Background: a travelling inspection robot drags three cables behind it. Just inside its body, something must take their pull before it reaches the plugs.

Requirements:
- Hold one round rubber cable of 5 mm and two plastic ones of 4 mm, the thick one in the middle, side by side against a flat aluminium plate.
- Two M3 studs stand 13.8 mm out of the plate, 29 mm apart, with the cables running between them at right angles to their line. The lock nuts are 4 mm high.
- Withstand 50 N along the cables if a loop snags.
- Do not cut the jackets.
- Warm, damp air up to 45 °C.
- 60 a year, with no money for moulds.

A single bridge over all three cables is enough, since the plate serves as the other jaw. It measures 38 × 12 × 8 mm. With the nut on top that makes 12 mm, so the stud still shows 1.8 mm of thread.

Each cable has its own groove, as wide as the cable but 0.6 mm shallower. When the bridge seats on the plate, every jacket is squeezed by that amount, however hard the nuts are turned. Across the cable the groove roofs are round, so they press without a sharp corner. At both ends of each groove, though, the squeeze would press a square rim 0.6 mm into the jacket, and a snagged cable could be cut there. These rims are therefore rounded to 0.5 mm, which leaves 11 of the 12 mm at the full squeeze.

The grooves lie 7 mm apart, which leaves 2.5 mm ribs between them. Above the deepest there is still 3.6 mm of material.

PA12 is tough and does not corrode. Sintering it from powder makes grooves and 3.4 mm stud holes in one step, without a mould. Whether a 0.6 mm squeeze holds the full 50 N depends on the jackets and must be tested.

The model, in OpenSCAD:

```openscad
// Cable clamp. Takes the pull of the three trailing cables.

$fn = 96;

CLEAR_3 = 3.4;
CLAMP = [38, 12, 8];
CLAMP_CORNER = 2;
CLAMP_PITCH = 7;
CLAMP_STUD_X = 14.5;
// the trailing cables
POWER_D = 5;
DATA_D = 4;
CLAMP_BITE = 0.6;
CLAMP_RIM = 0.5;  // radius at both ends of the grooves, so that they don't cut the jackets
eps = 0.01;

// Half of a groove in plan, from its axis out to one side, flared at both ends.
module half_groove(d) {
    x = d / 2 + CLAMP_RIM;
    y = CLAMP[1] / 2;
    polygon(concat(
        [[0, -y - eps], [x, -y - eps]],
        [for (a = [270:-3.75:180]) [x + CLAMP_RIM * cos(a), -y + CLAMP_RIM + CLAMP_RIM * sin(a)]],
        [for (a = [180:-3.75:90]) [x + CLAMP_RIM * cos(a), y - CLAMP_RIM + CLAMP_RIM * sin(a)]],
        [[x, y + eps], [0, y + eps]]
    ));
}

// A round-topped groove along y, open at the bottom.
module groove(d) {
    axis_z = d / 2 - CLAMP_BITE;
    translate([0, 0, axis_z])
        rotate([90, 0, 0])
            rotate_extrude()
                half_groove(d);
    translate([0, 0, -1])
        linear_extrude(axis_z + 1)
            union() {
                half_groove(d);
                mirror([1, 0]) half_groove(d);
            }
}

difference() {
    linear_extrude(CLAMP[2])
        offset(r = CLAMP_CORNER)
            square([CLAMP[0] - 2 * CLAMP_CORNER, CLAMP[1] - 2 * CLAMP_CORNER], center = true);

    for (g = [[-CLAMP_PITCH, DATA_D], [0, POWER_D], [CLAMP_PITCH, DATA_D]])
        translate([g[0], 0, 0])
            groove(g[1]);

    for (x = [-CLAMP_STUD_X, CLAMP_STUD_X])
        translate([x, 0, -eps])
            cylinder(d = CLEAR_3, h = CLAMP[2] + 2 * eps);
}
```
